Please design the cover for the back of a robot's left hand. It closes the palm and keeps the finger units in their pockets.

Datum: wrist flange centre; x to the hand's back, y to the little finger, z up; mm.

The palm's flat edge lies at x = 8, from z = −34 down, up to 95 wide. It has pilot holes for 2.2 tapping screws at (y, z) = (−22, −124), (22, −124) and (33, −56).

Four finger units lie flush with that edge. Their knuckles are at y = −33, −11, 11, 33 and z = −150, −152, −150, −138, and each unit reaches from 12 to 58 above its knuckle. The servo inside, 12 wide, fills the top 40 and sways 1.8 out past the edge. A unit can be pressed on only from 14 to 17.5 above its knuckle, 8 wide, and on the ears beside the servo in its top 7, 18 wide over all. From 14 above each knuckle downwards, leave room for the finger.

A control board also lies flush, y = −12 to 18, z = −76 to −42.

A loaded finger pries its unit outwards with about 20 N. Make 100 a year.

Four fingers pry with 80 N in all, at the lower ends of their units. The cover tips on its upper edge, so the two lower screws carry all of it and a little more, about 41 N at y = −22 and 46 N at y = 19.5. That is light work for a nylon shell, so the design is mostly about touching the right places. I print it in PA12 powder, sand it and paint it.

The shell is 2.5 mm thick, but solid in its lowest 16 mm, and carries on the palm's outer curve. Inside, five ribs, each 7 mm thick, come down to x = 8. They press on the finger units and the control board, so neither needs screws of its own.

Where the ribs cross a servo they are cut back 2.5 mm over a width of 12.5 mm, which lets the servo sway with 0.7 mm to spare. The lower edge is notched for the four fingers.

Each screw clamps 6 mm of nylon, and its head sits in a 4.8 mm well sunk from outside. At y = 22 the second screw would fall on the corner of the little finger's room, with a quarter of its pilot hole open and the thread bare beside the finger. So I set it at y = 19.5, between that room and the ring finger's servo, where a 1.7 mm pilot hole keeps at least 1.5 mm of nylon on either side. I ask the palm's designer to move the pilot hole at (22, −124) to y = 19.5 as well. That must happen before the parts are made, because this screw misses the present hole by 2.5 mm. A 1 mm deep groove runs round the back as decoration.

CAD program (FreeCAD, mm):

```python
"""Left hand back."""

import math
import FreeCAD as App
import Part
from FreeCAD import Vector

PALM_ROWS = ((28, -15, 15, -24, 24, 2.5), (38, -20, 22, -38, 38, 3), (60, -21, 27, -46, 45, 3.6), (100, -20, 28, -48, 47, 4.5), (135, -18, 25, -48, 47, 5.5), (162, -16, 20, -47, 46, 6))


def block(x, y, z):
    """A box between two values of each coordinate."""
    return Part.makeBox(x[1] - x[0], y[1] - y[0], z[1] - z[0], Vector(x[0], y[0], z[0]))


def outline(points, x):
    """A face at x through (y, z) corners; a third number rounds that square corner."""
    corners = []
    for before, point, after in zip([points[-1], *points], points, [*points[1:], points[0]]):
        here = Vector(x, point[0], point[1])
        if len(point) == 2:
            corners.append([here])
            continue
        r = point[2]
        a = (Vector(x, before[0], before[1]) - here).normalize()
        b = (Vector(x, after[0], after[1]) - here).normalize()
        middle = here + (a + b) * (r * (1 - math.sqrt(0.5)))
        corners.append([here + a * r, middle, here + b * r])
    edges = []
    for corner, following in zip(corners, [*corners[1:], corners[0]]):
        if len(corner) == 3:
            edges.append(Part.Arc(*corner).toShape())
        edges.append(Part.LineSegment(corner[-1], following[0]).toShape())
    return Part.Face(Part.Wire(edges))


def ease(t, a, b, slope=0):
    """From a, leaving with that slope, to b, arriving level."""
    t = min(max(t, 0), 1)
    return (1 + 2 * t) * (1 - t) ** 2 * a + t * (1 - t) ** 2 * slope + t * t * (3 - 2 * t) * b


def spline_poles(points, way):
    """Poles of the cubic spline through 13 evenly timed points, leaving along way and arriving against it."""
    poles = [points[0], points[0] + way * (1 / 3), *points[1:-1], points[-1] + way * (1 / 3), points[-1]]
    for _ in range(50):
        for k in range(1, 12):
            a = 1 / 4 if k == 1 else 1 / 6
            b = 1 / 4 if k == 11 else 1 / 6
            poles[k + 1] = (points[k] - poles[k] * a - poles[k + 2] * b) * (1 / (1 - a - b))
    return poles


def oval(z, x0, x1, y0, y1, fullness):
    """A full oval at height z, widest at y = 0. Fullness 2 is an ellipse, 6 nearly square."""
    x, half, edges = (x0 + x1) / 2, (x1 - x0) / 2, []
    for reach in (y0, y1):
        fine = []
        for k in range(401):
            t = k * math.pi / 400
            across = half * math.copysign(abs(math.cos(t)) ** (2 / fullness), math.cos(t))
            fine.append(Vector(x + across, reach * abs(math.sin(t)) ** (2 / fullness) if 0 < k < 400 else 0, z))
        run = [0]
        for a, b in zip(fine, fine[1:]):
            run.append(run[-1] + (b - a).Length)
        points, i = [fine[0]], 0
        for k in range(1, 12):
            s = run[-1] * k / 12
            while run[i + 1] <= s:
                i += 1
            points.append(fine[i] + (fine[i + 1] - fine[i]) * ((s - run[i]) / (run[i + 1] - run[i])))
        points.append(fine[-1])
        poles = spline_poles(points, Vector(0, math.copysign(run[-1] / 12, reach), 0))
        if edges:
            poles.reverse()
        curve = Part.BSplineCurve()
        curve.buildFromPolesMultsKnots(poles, [4] + [1] * 11 + [4], [float(k) for k in range(13)], False, 3)
        edges.append(curve.toShape())
    return Part.Wire(edges)


def even(rows, count):
    """Rows at even steps, on curves that pass through the given ones and never overshoot them."""
    steps = [math.hypot(b[0] - a[0], max(abs(v - u) for u, v in zip(a[1:], b[1:]))) for a, b in zip(rows, rows[1:])]
    rates = [[(v - u) / h for u, v in zip(a, b)] for a, b, h in zip(rows, rows[1:], steps)]
    slopes = [rates[0], *([2 * p * q / (p + q) if p * q > 0 else 0 for p, q in zip(a, b)] for a, b in zip(rates, rates[1:])), rates[-1]]
    out = []
    for i in range(count):
        s, k = i * sum(steps) / (count - 1), 0
        while k < len(steps) - 1 and s > steps[k]:
            s, k = s - steps[k], k + 1
        t, h = s / steps[k], steps[k]
        out.append([ease(t, a, b, h * p) + t * t * (t - 1) * h * q for a, b, p, q in zip(rows[k], rows[k + 1], slopes[k], slopes[k + 1])])
    return out


def palm_body(inset=0):
    """The left palm, or the room within it."""
    wires = [oval(-z, x0 + inset, x1 - inset, y0 + inset, y1 - inset, n) for z, x0, x1, y0, y1, n in even(PALM_ROWS, 14)]
    return Part.makeLoft(wires, True, False, False, 8)


CLEARANCE = 2.6
COUNTERBORE = 4.8


def both(v):
    return -v, v


def passes(places, x, grip, sink):
    """Clearance holes along x, with counterbores `sink` high."""
    tools = []
    for y, z in places:
        tools.append(Part.makeCylinder(CLEARANCE / 2, grip, Vector(x - grip, y, -z), Vector(1, 0, 0)))
        tools.append(Part.makeCylinder(COUNTERBORE / 2, sink, Vector(x, y, -z), Vector(1, 0, 0)))
    return tools


FINGERS = {"index": (-33, 150), "middle": (-11, 152), "ring": (11, 150), "little": (33, 138)}  # y, and depth of the knuckle
KNUCKLE_X = -7
PLAY = 0.25
LEVER = 9
SERVO_W = 12
SERVO_L = 40
SERVO_FOOT = 18
SERVO_END = SERVO_FOOT + SERVO_L
SERVO_SWAY = 2.5
PALM_SPLIT = KNUCKLE_X + LEVER + SERVO_W / 2
BACK_GRIP = 6
BACK_SCREWS = ((-22, 124), (19.5, 124), (33, 56))  # y and depth; the second keeps clear of the little finger's room
BACK_GROOVE = ((60, -109), (30, -109, 10), (30, -48, 24)), ((26, -52, 20), (26, -116, 15), (60, -116))  # half of its outer and inner edge, y and z


def finger_rooms():
    rooms = []
    for y, depth in FINGERS.values():
        sides = (y - 11.01, y + 11.01) if abs(y) < 20 else sorted((y - math.copysign(11, y), y + math.copysign(30, y)))
        rooms.append(block((-40, PALM_SPLIT + 2), sides, (-200, 14 - depth)))
    return rooms


back = palm_body().common(block((PALM_SPLIT, 50), both(60), (-200, -34.2)))

room = palm_body(2.5).common(block(both(50), both(60), (-146, -38)))
for z in (-56, -82, -97, -124, -135):  # ribs, which hold the board and the finger units down
    room = room.cut(block(both(50), both(60), (z - 3.5, z + 3.5)))
back = back.cut(room)

outer, inner = ([*edge, *[(-y, *rest) for y, *rest in edge[::-1]]] for edge in (BACK_GROOVE[0], BACK_GROOVE[1][::-1]))
groove = outline(outer + inner[::-1], PALM_SPLIT + 5).extrude(Vector(50 - PALM_SPLIT - 5, 0, 0))
back = back.cut(groove.cut(palm_body(1)))

for tool in finger_rooms():
    back = back.cut(tool)
for y, depth in FINGERS.values():
    back = back.cut(block((PALM_SPLIT, PALM_SPLIT + SERVO_SWAY), (y - SERVO_W / 2 - PLAY, y + SERVO_W / 2 + PLAY), (SERVO_FOOT - 0.5 - depth, SERVO_END + 0.5 - depth)))
for tool in passes(BACK_SCREWS, PALM_SPLIT + BACK_GRIP, BACK_GRIP, sink=20):
    back = back.cut(tool)

result = back.removeSplitter()
Part.show(result)
```
